Our twin-bore cylinder has two parallel slides, and the customer's load needs one face to bolt to. This part joins the slides and is that face.

From the carriage's centre, the slides run along y = ±24 mm. Each is 22.4 mm wide and 166 mm long, with M6 threads 14 mm deep at x = ±55. Their tops lie in one plane, but their distance apart varies a little with the bores, and the joint must not force them. The customer's pattern is three M8 threads at x = 0 and ±55 on the centre line, and nothing may stand above the face.

It carries 900 N down, 60 N m pitch and 16 N m roll. There is 30 mm of height above the slides and 105 mm of width. 400 a year.

A flat block with seven holes, 400 times a year, is a milling job: 6061-T6, anodised, 164 x 66 x 19 mm. The width covers both slides, which span 70.4 mm over their outer edges, to within 2.2 mm a side.

The thickness follows from the screws. Cap heads of 6 mm on 0.7 mm washers sink into counterbores 7 mm deep, and 12 mm of metal stays under them. It also gives the M8 threads more than two diameters.

Strength is no issue. Pitch pulls on a pair of screws 110 mm from the other pair with 60 / 0.11 = 545 N, and roll adds 16 / 0.048 / 2 = 167 N to a screw.

The fixing holes are 6.6 mm for M6, so the plate can shift by 0.3 mm each way and settle to the slides before it is tightened.

The part in FreeCAD (millimetres):

```python
"""Bridge plate. Its top face lies on z = 0."""

import FreeCAD as App
import Part
from FreeCAD import Vector

BORE_PITCH = 48
BORES = (-BORE_PITCH / 2, BORE_PITCH / 2)
EDGE_BREAK = 0.3
PLATE_L, PLATE_W, PLATE_T, PLATE_CHAMFER = 164, 66, 19, 0.8
PLATE_HOLE_X = 55
LOAD_THREAD = 8
LOAD_SINK = 9.4
PLATE_HOLE, COUNTERBORE_D, COUNTERBORE_DEPTH, COUNTERBORE_SINK = 6.6, 12, 7, 13
PLATE_SCREWS = [Vector(x * PLATE_HOLE_X, y, 0) for x in (-1, 1) for y in BORES]
LOAD_HOLES = [Vector(x * PLATE_HOLE_X, 0, 0) for x in (-1, 0, 1)]
DOWN = Vector(0, 0, -1)

plate = Part.makeBox(PLATE_L, PLATE_W, PLATE_T, Vector(-PLATE_L / 2, -PLATE_W / 2, -PLATE_T))
top_edges = [e for e in plate.Edges if e.CenterOfMass.z > -0.01]
plate = plate.makeChamfer(PLATE_CHAMFER, top_edges)
bottom_edges = [e for e in plate.Edges if e.CenterOfMass.z < -PLATE_T + 0.01]
plate = plate.makeChamfer(EDGE_BREAK, bottom_edges)

for p in PLATE_SCREWS:
    plate = plate.cut(Part.makeCylinder(PLATE_HOLE / 2, PLATE_T, p, DOWN))
    plate = plate.cut(Part.makeCylinder(COUNTERBORE_D / 2, COUNTERBORE_DEPTH, p, DOWN))
    # 90 degree countersink: as deep as its radius
    plate = plate.cut(Part.makeCone(COUNTERBORE_SINK / 2, 0, COUNTERBORE_SINK / 2, p, DOWN))

for p in LOAD_HOLES:
    plate = plate.cut(Part.makeCylinder(LOAD_THREAD / 2, PLATE_T, p, DOWN))
    plate = plate.cut(Part.makeCone(LOAD_SINK / 2, 0, LOAD_SINK / 2, p, DOWN))

result = plate.removeSplitter()
Part.show(result)
```
